Two bars like this make a grapple's jaws move together. Each runs from a pin above one jaw's pivot to a pin below the other's.

- Pin centres: 962 mm apart, axes parallel.
- Each end takes a pressed-in bush, 80 mm outside and 60 mm long, greased at mid-length through an M10 × 1 nipple.
- At each end the bar lies between lugs 61.5 mm apart.
- The jaw's own 80 mm pivot pin passes 124 mm from each link pin.

When both jaws grip alike the bar carries nothing. With one jaw blocked it sees up to 503 kN in pull and 538 kN in push. It swings in mud and grit. Make 120 a year.

Pull settles the eyes and push settles the bar.

I flame cut the link from 60 mm plate and bore both eyes in one setting, which keeps the 962 mm true and the axes parallel. The thickness matches the bushes and leaves 1.5 mm between the lugs.

Each eye has a radius of 58 mm round an 80 mm bore. The two 18 mm walls bear 503,000 / (2 × 18 × 60) = 233 MPa before any stress peak. S355 this thick yields at about 335 MPa, too close for shock loads, so I take 450 HB wear steel. The eye still passes the pivot pin with 26 mm to spare.

Between the eyes the bar is 60 mm wide. In push it bears 168 MPa across a 6.6 mm tooling hole, and would buckle only at 2,400 kN. Radii of 60 mm lead from eye to bar. The nipples sit in the outer ends, away from the walls that carry the pull.

CAD program (CadQuery, mm):

```python
"""Timing link. With one jaw blocked, both cylinders' torque on the other crosses the pair: 440 kN each in mid-stroke, 540 kN near shut. They carry nothing when both jaws grip."""

from math import acos, atan2, cos, degrees, hypot, radians, sin
import cadquery as cq

LEAD = 1  # lead-in chamfer
M10_FINE = (10, 1)
LINK_L = 962
LINK_T = 60
LINK_W = 60
LINK_EYE_R = 58
LINK_BUSH_D = 80
NECK_R = 60


def polar(radius, angle, about=(0, 0)):
    return about[0] + radius * cos(radians(angle)), about[1] + radius * sin(radians(angle))


ends, neck = LINK_L / 2, (LINK_L / 2 - 80, LINK_W / 2 + 60)

# The short flank between eye and neck is tangent to both arcs
dx, dy = neck[0] - ends, neck[1]
normal = degrees(atan2(dy, dx) - acos((LINK_EYE_R + NECK_R) / hypot(dx, dy)))
eye_x, eye_y = polar(LINK_EYE_R, normal, (ends, 0))
flank_x, flank_y = polar(-NECK_R, normal, neck)
mid_x, mid_y = polar(-NECK_R, (normal + 90) / 2, neck)
tip = ends + LINK_EYE_R

link = (
    cq.Workplane("XY")
    .moveTo(eye_x, -eye_y)
    .threePointArc((tip, 0), (eye_x, eye_y))
    .lineTo(flank_x, flank_y)
    .threePointArc((mid_x, mid_y), (neck[0], LINK_W / 2))
    .lineTo(-neck[0], LINK_W / 2)
    .threePointArc((-mid_x, mid_y), (-flank_x, flank_y))
    .lineTo(-eye_x, eye_y)
    .threePointArc((-tip, 0), (-eye_x, -eye_y))
    .lineTo(-flank_x, -flank_y)
    .threePointArc((-mid_x, -mid_y), (-neck[0], -LINK_W / 2))
    .lineTo(neck[0], -LINK_W / 2)
    .threePointArc((mid_x, -mid_y), (flank_x, -flank_y))
    .close()
    .pushPoints([(ends, 0), (-ends, 0)])
    .circle(LINK_BUSH_D / 2)
    .extrude(LINK_T)
)
link = link.faces(">Z").edges(cq.selectors.RadiusNthSelector(0)).chamfer(LEAD)

# The M10 x 1 thread of a grease nipple, and its way through the wall.
# Threads are plain, at their major diameter.
major, pitch = M10_FINE
core = major - pitch
wall = LINK_EYE_R - LINK_BUSH_D / 2
nipple_hole = (
    cq.Workplane("XY", origin=(tip, 0, LINK_T / 2))
    .polyline([
        (0, 0),
        (0, major / 2),
        (-7, major / 2),
        (-7, core / 2),
        (-10, core / 2),
        (-10 - 0.3 * (core - 4), 2),
        (-wall - 1, 2),
        (-wall - 1, 0),
    ])
    .close()
    .revolve(360, (0, 0, 0), (1, 0, 0))
)
link = link.cut(nipple_hole).cut(nipple_hole.mirror("YZ"))

# Tooling holes
link = (
    link.faces(">Z")
    .workplane(origin=(0, 0, LINK_T))
    .pushPoints([(end * (LINK_L / 2 - back), 0) for end in (-1, 1) for back in (70, 250)])
    .hole(6.6)
)

result = link
```
